We need 4,000 axles a year for the round blade of a hand-cranked cable slitter. The blade idles on a 6000 ball bearing (10 mm bore, 8 mm wide), whose inner ring stands still on the axle.

The axle sits across a fork 34.5 mm wide. An M5 screw comes through each fork leg on the axle's axis, reaching up to 6.6 mm inside the fork. Two standard M10 nuts, 8.4 mm high, clamp the inner ring from both sides. They must also let the user set the blade up to 1 mm to either side of the fork's middle.

All this slips into the fork ready assembled, and comes out for sharpening.

Cutting presses the blade upward with 400 N, under which the axle may bend 0.01 mm. A jam adds up to 1,530 N along the cable (200 N × 82 mm / 10.7 mm at the roller, with 4 mm cable; thinner wire tears first). Expect dust and oil.

The blade has to be clamped anywhere within 1 mm of the middle, so this is an M10 stud with a short plain seat. The seat is 9.99 mm across, for a sliding fit in the bearing, and only 4 mm long. The threads start 2.75 mm from the middle, well under the 8 mm ring, so a nut still tightens on it with the blade 1.25 mm off centre.

At 34.46 mm long, the axle slips into the fork with 0.04 mm to spare, which the end screws close. Each end is tapped M5, 9 mm deep, so that the screws don't bottom.

In a jam, 400 N up and 1,530 N along make about 1,580 N. Where the thread starts, that is 790 × 14.5 = 11,500 N mm on an 8.16 mm core, or 215 MPa. 42CrMo4 leaves margin for the notches. Under 400 N the axle bends about 0.005 mm.

It is turned from bar. Blackening adds nothing to the seat or threads.

CAD program (build123d, mm):

```python
"""Axle. A plain seat between two threads. Its nuts clamp the inner ring, and shift the blade sideways in the fork."""

from build123d import *

M4, M5, M6, M8, M10 = 4, 5, 6, 8, 10
PITCH = {M4: 0.7, M5: 0.8, M6: 1, M8: 1.25, M10: 1.5}
CARRIER_W = 54.5
CARRIER_LEG = 10
FORK_W = CARRIER_W - 2 * CARRIER_LEG
AXLE_L = FORK_W - 0.04
AXLE_CHAMFER = 1
AXLE_SEAT_D = M10 - 0.01
AXLE_SEAT_L = 4
AXLE_TAP = 9
HANGING = (Align.CENTER, Align.CENTER, Align.MAX)

ends = [Rot(turn, 0, 0) * Pos(0, 0, AXLE_L / 2) for turn in (0, 180)]
with BuildPart() as axle:
    Cylinder(AXLE_SEAT_D / 2, AXLE_SEAT_L)
    with Locations(*ends):
        Cylinder(M10 / 2, (AXLE_L - AXLE_SEAT_L) / 2, align=HANGING)
    chamfer(axle.edges().group_by(Axis.Z)[0] + axle.edges().group_by(Axis.Z)[-1], AXLE_CHAMFER)
    with Locations(*ends):
        Hole(M5 / 2, AXLE_TAP)
        Hole((M5 - PITCH[M5]) / 2, AXLE_TAP + 3 * PITCH[M5])

result = axle.part
```
